This piece joins one castor to the welded steel frame of a 350 kg wheeled machine. Measured from the castor's bolt axis, a 30 mm square sill lies on its top from 26.5 to 56.5 mm inboard and ends about level with the axis, the castor's 60 mm head bears from below on an M12 screw, and a sheet guard is screwed on with two M5 screws, 50 mm inboard and 10 mm outboard, against an upright face 56.5 mm toward the machine's end. On an uneven floor one castor can take 1720 N, its wheel touches the floor up to 55 mm from the bolt axis in any direction, the guard's side wall stands 38.5 mm outboard, and 400 pieces are needed a year for left and right corners alike.

The load hangs outside the sill, so the plate is a short cantilever. At worst the wheel stands 26.5 + 55 = 81.5 mm from the sill's face, which gives 140 N m. About 59 mm of plate lies under the sill. At 10 mm thick that is 983 mm³ and 143 MPa, safe in S235. An 8 mm plate would reach 223 MPa before any shock from a door sill.

The outline is laser-cut, 116.5 x 115 mm with 5 mm corners. It runs 80 mm inboard, past the sill's inner face, so the sill can be welded along both sides, and 35 mm outboard, which covers the castor's head and stays inside the guard. The M12 hole is 13.5 mm.

The guard's two M5 threads go 11 mm into the end edge at half thickness. The same plate therefore fits left and right when it is turned over, and each thread keeps 2.5 mm of steel above and below.

CAD program (FreeCAD, mm):

```python
"""Castor plate."""

import FreeCAD as App
import Part
from FreeCAD import Vector

CASTOR_PLATE_T = 10
CASTOR_PLATE_END = 56.5
UP = Vector(0, 0, 1)
FORE = Vector(1, 0, 0)
PITCH = {3: 0.5, 4: 0.7, 5: 0.8, 6: 1, 8: 1.25, 10: 1.5, 12: 1.75, 16: 2, 20: 1.5, 30: 1.5}
CLEAR = {3: 3.4, 4: 4.5, 5: 5.5, 6: 6.6, 8: 9, 10: 11, 12: 13.5}


def drill(shape, places, d, depth, way=UP):
    """Holes from `places` into the shape; `way` points out of the face, toward a screw's head."""
    for place in places:
        shape = shape.cut(Part.makeCylinder(d / 2, depth, place, -way))
    return shape


def tap(shape, places, d, depth, way=UP):
    """A blind thread, with its core hole three pitches deeper."""
    shape = drill(shape, places, d, depth, way)
    return drill(shape, places, d - PITCH[d], depth + 3 * PITCH[d], way)


GUARD_SCREWS = [Vector(CASTOR_PLATE_END, y, 0) for y in (-50, 10)]

plate = Part.makeBox(CASTOR_PLATE_END + 60, 35 + 80, CASTOR_PLATE_T, Vector(-60, -80, -CASTOR_PLATE_T / 2))
corners = [e for e in plate.Edges if e.BoundBox.ZLength > CASTOR_PLATE_T / 2]
plate = plate.makeFillet(5, corners)
plate = drill(plate, [Vector(0, 0, CASTOR_PLATE_T / 2)], CLEAR[12], CASTOR_PLATE_T)
plate = tap(plate, GUARD_SCREWS, 5, 11, FORE)

result = plate
Part.show(result)
```
